Anyone standing beside this pneumatic valve must see whether it is open, even without power. The part rides on the valve's spindle and shows inside a clear cap on the cover. Heights are from the top of the spindle's lock nut with the valve shut.

- **Spindle:** an M8 stem stands 14.6 mm above the nut. The nut's top is a round collar 12 mm across. The spindle rises 8 mm to open.
- **Cover:** its outer face lies at 28.2 mm. Shut, nothing may show above it; open, at least 7 mm must.
- **Cap:** its bore narrows from 13.4 mm at the mouth to 12.8 mm at the ceiling, which lies at 37.2 mm. The part may not touch it.
- **Load:** only its own weight and the jolt of each stroke, for 100,000 cycles.
- **Surroundings:** clean, dry air up to 60 °C.
- **Assembly:** fitted from above once the nut is tight.
- **Quantity:** 6,000 a year.

Height decides whether this part does its job. At 28 mm it ends 0.2 mm below the cover's face when shut. After the 8 mm stroke it stands 7.8 mm above that face and still has 37.2 − 36 = 1.2 mm to the cap's ceiling.

It carries no load, so I mould it in red PP; the colour runs right through and cannot wear off. The foot is 12 mm across, like the nut's collar it sits on. One degree of draft brings the top to 11 mm, and about 0.9 mm a side stays free in the cap.

An M8 thread inside, formed by an unscrewing pin, holds it on the stem without another fastener. The thread is 19 mm deep and the stem enters 14.6 mm, so the foot reaches the nut before the stem runs out of thread. The wall round the thread is 1.7 to 2 mm. Above it the bore goes on, narrower, to 2 mm below the top, because a solid end 11 mm thick would sink as it cools.

Smooth and round all over, the part would turn with that pin instead of letting it unscrew. So it has two flats down its top 8 mm, by which the mould holds it and stays shut until the pin is out. They are 10 mm apart at their foot and have the same one degree of draft, which makes them about 0.65 mm deep. They stay inside the round outline, so the cap remains clear, and they leave at least 5 − 3.3 = 1.7 mm of wall beside the bore.

CAD program (CadQuery, mm):

```python
"""Indicator."""

from math import radians, tan
import cadquery as cq

DRAFT = 1
STEM_D = 8
INDICATOR_D, INDICATOR_H, INDICATOR_THREAD = 12, 28, 19
FLATS_W, FLATS_L = 10, 8  # the mould holds these while the thread's pin unscrews


def lean(height, angle=DRAFT):
    return height * tan(radians(angle))


r, bore = INDICATOR_D / 2, STEM_D / 2
cavity = (
    cq.Workplane("XZ")
    .polyline([(0, 0), (bore, 0), (bore, INDICATOR_THREAD), (bore - 0.7, INDICATOR_THREAD + 1), (bore - 1, INDICATOR_H - 2),
               (0, INDICATOR_H - 2)])
    .close()
    .revolve(360, (0, 0, 0), (0, 1, 0))
)
flat, flat_z = FLATS_W / 2, INDICATOR_H - FLATS_L
offcut = (
    cq.Workplane("YZ")
    .polyline([(flat, flat_z), (r + 1, flat_z), (r + 1, INDICATOR_H), (flat - lean(FLATS_L), INDICATOR_H)])
    .close()
    .extrude(r, both=True)
)
indicator = (
    cq.Workplane("XZ")
    .polyline([(0, 0), (r, 0), (r - lean(INDICATOR_H), INDICATOR_H), (0, INDICATOR_H)])
    .close()
    .revolve(360, (0, 0, 0), (0, 1, 0))
    .edges(">Z")
    .fillet(1.5)
    .cut(cavity)
    .cut(offcut)
    .cut(offcut.mirror("XZ"))
)

result = indicator
```
